Design the short shaft that carries the driven end of the robot's brush roller. Lengths run outward from the outer face of the roller's hub.

- Hub: bore Ø16, 26 deep behind the datum, with a Ø4 cross hole 17 deep for a spring pin. Press fit.
- V-ring seal for a Ø20 shaft, from 0 to 6.
- Ball bearing 6002 (15 × 32 × 9) from 9 to 18. It must hold the roller endwise both ways. The housing's lip in front of it has a Ø21 bore.
- Belt pulley, bore 12, from 23 to 51, with a 4 × 4 × 16 key centred at 32.
- The belt case's inner wall is at 54.

The belt runs at 41 and pulls with 366 N at the peak torque of 7 N m. Speed is 460 rpm. Wash water reaches the seal. 400 a year.

Everything outside the hub goes on from the outer end, so the diameters step down: Ø20 collar, Ø15 bearing seat, Ø12 pulley seat. The bearing's inner ring turns while the belt's pull stands still, so it would creep on a loose seat. It is pressed on: the seat is drawn at its nominal 15 and finished to k5, 15.001 to 15.009. I turn it from stainless 303, which machines easily and stands the wash water.

The collar is 9 mm long. Its inner face stops against the hub, its outside is the V-ring's seat, and its outer face is the bearing's shoulder. A circlip groove at 18 mm traps the bearing from the other side, so this end locates the roller. The press end is Ø16.03, for 0.03 mm of grip in the hub, and is drilled for the pin.

The belt hangs outside the bearing. At the start of the keyseat it bends the shaft with 366 × 17 = 6.2 N m. The seat leaves about 132 mm³ of section modulus there, so the stress is 47 MPa. At the circlip groove it is about 29 MPa. The shaft ends at 51 mm, 3 mm short of the case.

The model, in CadQuery:

```python
"""Drive stub."""

import cadquery as cq

B6002 = (15, 32, 9, 20.4)
CLIP_GROOVE, CLIP_SLOT = {12: 11.5, 14: 13.4, 15: 14.3}, 1.1  # DIN 471
KEY4 = (4, 16, 2.5, 1.8)
MOTOR_SHAFT = 12
BRUSH_MOTOR = dict(gear=(62, 36), can=(65, 98), tail=(64, 6), shaft=45, key=26)
ROLLER_L = 1100
DISC_T = 4
STUB_D = 16
STUB_IN = 26
STUB_PIN = 17
COLLAR_D, COLLAR_L = 20, 9
END_Y = 560  # inner face of the end plates
STUB_Y = ROLLER_L / 2 + DISC_T
PULLEY_Y = 577
PULLEY_L = 28


def journal(d, z, length, chamfer):
    """A length of shaft from z, chamfered at its upper end."""
    return (
        cq.Workplane("XY", origin=(0, 0, z))
        .circle(d / 2)
        .extrude(length)
        .faces(">Z")
        .edges()
        .chamfer(chamfer)
    )


def stub(collar):
    """A stub shaft from the roller hub's outer face, with the length of its collar."""
    d = STUB_D + 0.03
    pin = (
        cq.Workplane("YZ", origin=(0, 0, -STUB_PIN))
        .circle(4 / 2)
        .extrude(COLLAR_D / 2, both=True)
    )
    return (
        cq.Workplane("XY")
        .circle(d / 2)
        .extrude(-STUB_IN)
        .faces("<Z")
        .edges()
        .chamfer(0.8)
        .union(journal(COLLAR_D, 0, collar, 0.3))
        .cut(pin)
    )


step = PULLEY_Y - STUB_Y
shaft = (
    stub(COLLAR_L)
    .union(journal(B6002[0], COLLAR_L, step - COLLAR_L, 0.5))
    .union(journal(MOTOR_SHAFT, step, PULLEY_L, 0.8))
)

groove = (
    cq.Workplane("XY", origin=(0, 0, COLLAR_L + B6002[2]))
    .circle(COLLAR_D / 2)
    .circle(CLIP_GROOVE[B6002[0]] / 2)
    .extrude(CLIP_SLOT)
)

# the keyseat, from its floor outwards
keyseat = (
    cq.Workplane("YZ", origin=(MOTOR_SHAFT / 2 - KEY4[2], 0, END_Y + BRUSH_MOTOR["key"] - STUB_Y))
    .slot2D(KEY4[1], KEY4[0], 90)
    .extrude(MOTOR_SHAFT / 2)
)

result = shaft.cut(groove).cut(keyseat)
```
